On each face of an electric fly swatter's head lies a conducting screen that insects of 5 mm pass and fingers do not; a 12 mm ball laid on it must stay clear of a 3,000 V sheet 3.3 mm behind. The screen lies in a bore of 220.8 mm, and the rim covers it outside 213 mm. The hub's axis is 98 mm below the centre: the hub covers a radius of 18 mm, its screw bosses fill 14.3 mm, and two webs, 17.6 mm over their outer faces, run down from it through the screen's edge. A return lead and a link to the other screen are soldered 11.5 mm left of the axis. The shop cannot expand metal; 200,000 screens a year.

Leads are soldered to it, so the screen is DC01 steel, 0.46 mm thick and tinned after stamping. With no expander, the openings are pierced and the disc is blanked in a progressive die.

Diamonds on a 10 x 20 mm pitch with 0.7 mm strands leave about 85% open. They pass an 8.2 mm circle, so a 5 mm insect enters. A 12 mm ball sinks 6 - √(6² - 4.1²) = 1.6 mm, and the live sheet begins 3.8 mm below the outer face.

The disc is 220 mm across. Openings are cut back to a plain border, about 2.5 mm wide at the edge and 1.5 mm round the hub's window, which rim and hub hide.

The window has a 15 mm radius to clear the bosses. Below it a notch 18.4 mm wide fits over the webs and keeps the disc from turning. A tab reaches in from the left with two 1.2 mm eyes, one for the lead and one for the link.

CAD program (CadQuery, mm):

```python
"""Outer mesh. The origin is on the hub's axis, and the disc's centre lies 98 mm above it, at y = HEAD_Y."""

from math import hypot, sqrt
import cadquery as cq

PLAY = 0.2
HEAD_R, OPENING_R, HEAD_Y = 120, 106.5, 98
CHAMBER_R = 15
WEB_X = 7.8
WEB_T = 2
OUTER_PITCH, OUTER_STRAND = (10, 20), 0.7
MESH_T, MESH_R, STACK_PLAY = 0.46, 110, 0.4
NOTCH_W = 2 * (WEB_X + STACK_PLAY) + WEB_T  # keys the mesh on the webs
TAB_W = 6.5
TAB_R = 1
RETURN_X, EYE_D = -11.5, 1.2  # the outer meshes' tabs have one eye for the return lead, and one for the link between them
RETURN_EYES = [(RETURN_X, -1.5), (RETURN_X, 1.5)]


def trimmed(corners, centre, radius, side):
    """A polygon cut back to the tangent of a circle: side 1 keeps what lies inside, -1 what lies outside."""
    ux, uy = (sum(p[i] for p in corners) / len(corners) - centre[i] for i in (0, 1))
    over = [side * (((x - centre[0]) * ux + (y - centre[1]) * uy) / (hypot(ux, uy) or 1) - radius) for x, y in corners]
    if max(over) < 0.4:
        return corners
    kept = []
    for a, b, p, q in zip(corners, corners[1:] + corners[:1], over, over[1:] + over[:1]):
        if p <= 0:
            kept.append(a)
        if p * q < 0:
            kept.append(tuple(u + (v - u) * p / (p - q) for u, v in zip(a, b)))
    return kept


def diamond(pitch, strand, x, y):
    """The corners of one coarse opening."""
    w, h = ((1 - strand * hypot(*pitch) / (pitch[0] * pitch[1])) * p / 2 for p in pitch)
    return [(x + w, y), (x, y + h), (x - w, y), (x, y - h)]


def lattice(pitch):
    """The middles of a mesh's openings, in staggered rows."""
    nx, ny = (int(2 * HEAD_R / p) for p in pitch)
    return [(i * pitch[0] / 2, HEAD_Y + j * pitch[1] / 2) for j in range(-ny, ny + 1) for i in range(-nx, nx + 1) if (i + j) % 2]


def outer_openings():
    """Diamonds, cut back to the border that the rim and the hub hide."""
    holes = [trimmed(diamond(OUTER_PITCH, OUTER_STRAND, *at), (0, HEAD_Y), OPENING_R + 1, 1) for at in lattice(OUTER_PITCH)]
    holes = [trimmed(hole, (0, 0), CHAMBER_R + 1.5, -1) for hole in holes if hole]
    wires = [cq.Wire.makePolygon([cq.Vector(x, y, 0) for x, y in hole], close=True) for hole in holes if hole]
    return [wire for wire in wires if cq.Face.makeFromWires(wire).Area() > 4]


def head_arc(radius, x):
    """The point at x on the lower side of a circle about the head's middle."""
    return (x, HEAD_Y - sqrt(radius**2 - x**2))


def outer_blank():
    """A mesh before its openings: the hub's window is open to the rim and leaves a terminal tab."""
    notch_x = NOTCH_W / 2
    tab_x, tab_y = -notch_x - PLAY, TAB_W / 2
    tab_root = -sqrt(CHAMBER_R**2 - tab_y**2)

    # where the chamber's circle meets the head's opening
    corner_y = (HEAD_Y**2 + CHAMBER_R**2 - OPENING_R**2) / (2 * HEAD_Y)
    corner_x = sqrt(CHAMBER_R**2 - corner_y**2)
    mid_x = (notch_x + corner_x) / 2
    mid_y = (corner_y - tab_y) / 2

    return (
        cq.Workplane("XY")
        .moveTo(*head_arc(MESH_R, notch_x))
        .threePointArc((0, HEAD_Y + MESH_R), head_arc(MESH_R, -notch_x))
        .lineTo(*head_arc(OPENING_R, -notch_x))
        .threePointArc(head_arc(OPENING_R, -mid_x), (-corner_x, corner_y))
        .threePointArc((-sqrt(CHAMBER_R**2 - mid_y**2), mid_y), (tab_root, -tab_y))
        # terminal tab
        .lineTo(tab_x - TAB_R, -tab_y)
        .tangentArcPoint((TAB_R, TAB_R))
        .lineTo(tab_x, tab_y - TAB_R)
        .tangentArcPoint((-TAB_R, TAB_R))
        .lineTo(tab_root, tab_y)
        .threePointArc((0, CHAMBER_R), (corner_x, corner_y))
        .threePointArc(head_arc(OPENING_R, mid_x), head_arc(OPENING_R, notch_x))
        .close()
        .pushPoints(RETURN_EYES)
        .circle(EYE_D / 2)
    )


blank = outer_blank()
holes = outer_openings()

result = blank.newObject(holes).toPending().extrude(MESH_T, clean=False)
```
